Three thousand of these a year hold small grippers in their robot brackets. The part runs on an M10 x 1 thread and clamps a plate, 2 to 6 mm thick with a 10.5 mm hole, against a flange 15 mm across flats. From the plate's underside the thread starts at 1.6 mm and ends at 12 mm, with a 0.7 mm chamfer. The part has to pass over a hose fitting 7.8 mm across. Fitters on hire sites take it off and put it on often, with whatever spanner they used on the flange, and either way up.

Frequent fitting by strangers asks for a nut that can't go on wrong. It is therefore the same on both sides: both faces are bevelled at 30°, and both ends of the thread have a 0.3 mm countersink to find the start.

It is turned and tapped from brass hexagon bar, 15 mm across flats, so one spanner size serves nut and flange, and then nickel plated. The flat face reaches 14.6 mm across, which leaves a ring about 2 mm wide around the 10.5 mm hole.

The height is 3.5 mm. On the thickest plate, 6 mm, the nut ends at 9.5 mm, well below the thread's chamfer at 11.3 mm. On the thinnest it starts at 2 mm, just past the thread's beginning.

CAD program (FreeCAD, mm):

```python
"""Lock nut."""

import math
import FreeCAD as App
import Part
from FreeCAD import Vector

MOUNT_THREAD = 10
HEX_AF = 15
HEX_CORNER_D = 16.6
HEX_BEVEL = 30
NUT_HEIGHT = 3.5
EDGE = 0.2
LEAD_IN = 0.3
COUNTERSINK = 90


def hex_bevel(across_flats, corner_d):
    """Radius of a hexagon's round end face, and the height of the bevel from there to its corners."""
    face_r = across_flats / 2 - EDGE
    return face_r, (corner_d / 2 - face_r) * math.tan(math.radians(HEX_BEVEL))


def hex_outline(across_flats, corner_d, height):
    """Turned outline (r, z) of a hexagon that is bevelled on both sides, from z = 0 up."""
    face_r, bevel = hex_bevel(across_flats, corner_d)
    return [(face_r, 0), (corner_d / 2, bevel), (corner_d / 2, height - bevel), (face_r, height)]


bore_r = MOUNT_THREAD / 2
sink_depth = LEAD_IN / math.tan(math.radians(COUNTERSINK / 2))
outline = [
    (bore_r + LEAD_IN, 0),
    *hex_outline(HEX_AF, HEX_CORNER_D, NUT_HEIGHT),
    (bore_r + LEAD_IN, NUT_HEIGHT),
    (bore_r, NUT_HEIGHT - sink_depth),
    (bore_r, sink_depth),
]
points = [Vector(0, r, z) for r, z in outline]
profile = Part.Face(Part.makePolygon(points + points[:1]))
turned = profile.revolve(Vector(0, 0, 0), Vector(0, 0, 1), 360)

corner_r = HEX_AF / 2 / math.cos(math.radians(30))
corners = [
    Vector(corner_r * math.cos(math.radians(60 * i)), corner_r * math.sin(math.radians(60 * i)), 0)
    for i in range(6)
]
hexagon = Part.Face(Part.makePolygon(corners + corners[:1])).extrude(Vector(0, 0, NUT_HEIGHT))

nut = turned.common(hexagon)

result = nut
Part.show(result)
```
